Between an air motor's spindle and a flap disc we need a seat that centres the disc and backs it up. Every gram counts, as it hangs at the end of a robot arm.

The spindle ends in an M8 male thread, 22 mm long, which starts at a 12 mm shoulder; call that shoulder zero. The disc is 150 mm across with a 22.23 mm bore, 3 mm thick at the bore and flat on its back out to 60 mm diameter. Its back should lie 10 mm from the shoulder, to clear the motor's head. A 35 mm washer, 2 mm thick, and an M8 nut clamp it from the front.

The motor gives 1.35 N m in work and 2.4 at stall, at 3,300 rpm. Users change discs often, in abrasive dust, without special tools. 1,200 are needed a year.

Weight points to aluminium, and a round part with a thread through it is a plain turning job, with two flats to mill afterwards. I choose 6061-T6, anodised so that grit and disc changes don't scuff it quickly.

The back flange is 52 mm across and 10 mm thick, which puts the disc at the asked distance. It supports most of the disc's flat 60 mm back and is wider than the 35 mm washer, so the clamped ring is backed everywhere.

The pilot is 22.2 mm for the 22.23 bore, close enough to run true and loose enough to change by hand. Its height matters more: 2.5 mm against a disc 3 mm thick. If it were flush or higher, the nut would clamp the hub and leave the disc free to slip.

The M8 thread runs through all 12.5 mm, about one and a half diameters, ample in aluminium for 2.4 N m. The rear edge has a 3 mm chamfer, and the edges where the disc goes on have 0.5 mm.

The spindle has no flats or lock, so with a hub that is round all over, only a hand on the abrasive could hold it while the nut is turned. The hub therefore has two flats for a 36 mm spanner, milled 6 mm up from the rear face. An ordinary spanner is thicker than that, but has room: for 13 mm behind the shoulder the motor's collar is at most 26 mm wide, and passes between the jaws. The flats lie just outside the 35 mm washer, so the clamped ring keeps the full 10 mm behind it; beyond them, the 4 mm of full flange that remain still back the disc.

The model, in FreeCAD:

```python
"""Disc hub. Z is the spindle's axis and points toward the disc; the shoulder, the brief's zero, lies at z = 33."""

import FreeCAD as App
import Part
from FreeCAD import Vector

LEAD = 0.5


def chamfered(shape, height, size):
    """Chamfers the round edge that lies at the given height."""
    edges = [e for e in shape.Edges if abs(e.CenterOfMass.z - height) < 1e-4]
    return shape.makeChamfer(size, edges)


SPINDLE = 33
DISC_SEAT = SPINDLE + 10
FLATS, FLATS_HIGH = 36, 6  # for the spanner that holds the hub while the nut is turned

flange = Part.makeCylinder(52 / 2, DISC_SEAT - SPINDLE, Vector(0, 0, SPINDLE))
flange = chamfered(flange, SPINDLE, 3)
flange = chamfered(flange, DISC_SEAT, LEAD)

# takes discs with the 22.23 bore of EN 13743
spigot = Part.makeCylinder(22.2 / 2, 2.5, Vector(0, 0, DISC_SEAT))
spigot = chamfered(spigot, DISC_SEAT + 2.5, LEAD)

hub = flange.fuse(spigot).removeSplitter()
hub = hub.cut(Part.makeCylinder(8 / 2, DISC_SEAT + 2.5 - SPINDLE + 2, Vector(0, 0, SPINDLE - 1)))

for x in (FLATS / 2, -30):
    hub = hub.cut(Part.makeBox(30 - FLATS / 2, 60, FLATS_HIGH, Vector(x, -30, SPINDLE)))

result = hub.removeSplitter()
Part.show(result)
```
